A cabinet bed's front is a framed panel that drops face down to become deck. This is its top rail, 1,000 a year. Measured from the middle of its top edge, the end stiles begin at ±690 mm. They are 28 mm thick, with a groove 12.2 mm wide and 14 mm deep that starts 10 mm behind the face; a centre stile and two 12 mm infills meet the rail from below in the same plane. A top strip above it has dowel holes at ±50, ±265 and ±530 mm. On the face, a 25 mm wide track runs along the top edge, screwed to the rail 12.5 mm down at 0 and ±400 mm, with hangers at ±200 and ±600 mm screwed 12.5 and 54 mm down. Lowered, the rail lies on two padded rests whose inner faces are at ±538 mm and which reach to 31 mm from the top edge. A 900 N knee may press at mid-length.

Lowered, this rail is a beam across 1,075 mm. I make it of acacia, 88 × 28 mm. The knee gives 900 × 1,075 / 4 = 242 N·m over about 11,000 mm³ at the middle, after groove and screw hole: 22 MPa, roughly a quarter of the wood's strength. The 88 mm width also puts 57 mm of rail on each rest and leaves room for the lower hanger screws.

Between the stiles it is 1,380 mm long, with a 13 mm stub tenon, 12 mm thick, at each end. A groove in the lower edge matches the stiles', so infills and centre stile fit one cutter setting.

Face pilots for track and hangers are 3.4 mm wide and 19 mm deep, which leaves 9 mm of wood at the deck side. The six 8 mm dowel holes in the top edge sit at least 50 mm along from any of these pilots.

The part in FreeCAD (millimetres):

```python
"""Front top rail, lying face up. The origin is the middle of its deck side, and its top edge is toward +y."""

import FreeCAD as App
import Part
from FreeCAD import Vector

EASE = 1.5
GROOVE_PLAY = 0.2
GROOVE_D = 14
TENON = 13
DOWEL_D, DOWEL_L, DOWEL_IN_FACE = 8, 40, 13
PAN_L = 19
PAN_PILOT = 3.4
WIDTH = 1613
FRONT_W = 1536
FRONT_T = 28
RECESS = 10
STILE_W = 78
TOP_RAIL_W = 88
RAIL_L = FRONT_W - 2 * STILE_W
INFILL_T = 12  # it is part of the deck
STRIP_DOWELS = (-530, -265, -50, 50, 265, 530)
TRACK_W = 25
TRACK_SCREWS = (-712, -400, 0, 400, 712)
HANGER_X = (-600, -200, 200, 600)
HANGER_HOLES = 41.5
EDGE_HOLE = DOWEL_L - DOWEL_IN_FACE + 1


def frame_member(length, width, thick, recess, panel, grooves, tenons=True):
    """A rail or stile along x, grooved for the panel on the given edges, with a stub tenon on each end."""
    member = Part.makeBox(length, width, thick, Vector(-length / 2, -width / 2, 0))
    top = max(member.Faces, key=lambda face: face.CenterOfMass.z)
    member = member.makeChamfer(EASE, top.Edges)
    if tenons:
        tenon = Part.makeBox(
            length + 2 * TENON, width, panel,
            Vector(-length / 2 - TENON, -width / 2, thick - recess - panel),
        )
        member = member.fuse(tenon)
    groove_w = panel + GROOVE_PLAY
    for edge in grooves:
        groove = Part.makeBox(
            WIDTH, 2 * GROOVE_D, groove_w,
            Vector(-WIDTH / 2, edge * width / 2 - GROOVE_D, thick - recess - groove_w),
        )
        member = member.cut(groove)
    return member.removeSplitter()


track = (TOP_RAIL_W - TRACK_W) / 2
rail = frame_member(RAIL_L, TOP_RAIL_W, FRONT_T, RECESS, INFILL_T, [-1])
pilot_holes = [
    Part.makeCylinder(PAN_PILOT / 2, PAN_L, Vector(x, y, FRONT_T), Vector(0, 0, -1))
    for x, y in [(x, track) for x in TRACK_SCREWS[1:-1] + HANGER_X]
    + [(x, track - HANGER_HOLES) for x in HANGER_X]
]
dowel_holes = [
    Part.makeCylinder(DOWEL_D / 2, EDGE_HOLE, Vector(x, TOP_RAIL_W / 2, FRONT_T / 2), Vector(0, -1, 0))
    for x in STRIP_DOWELS
]

result = rail.cut(pilot_holes + dowel_holes)
Part.show(result)
```
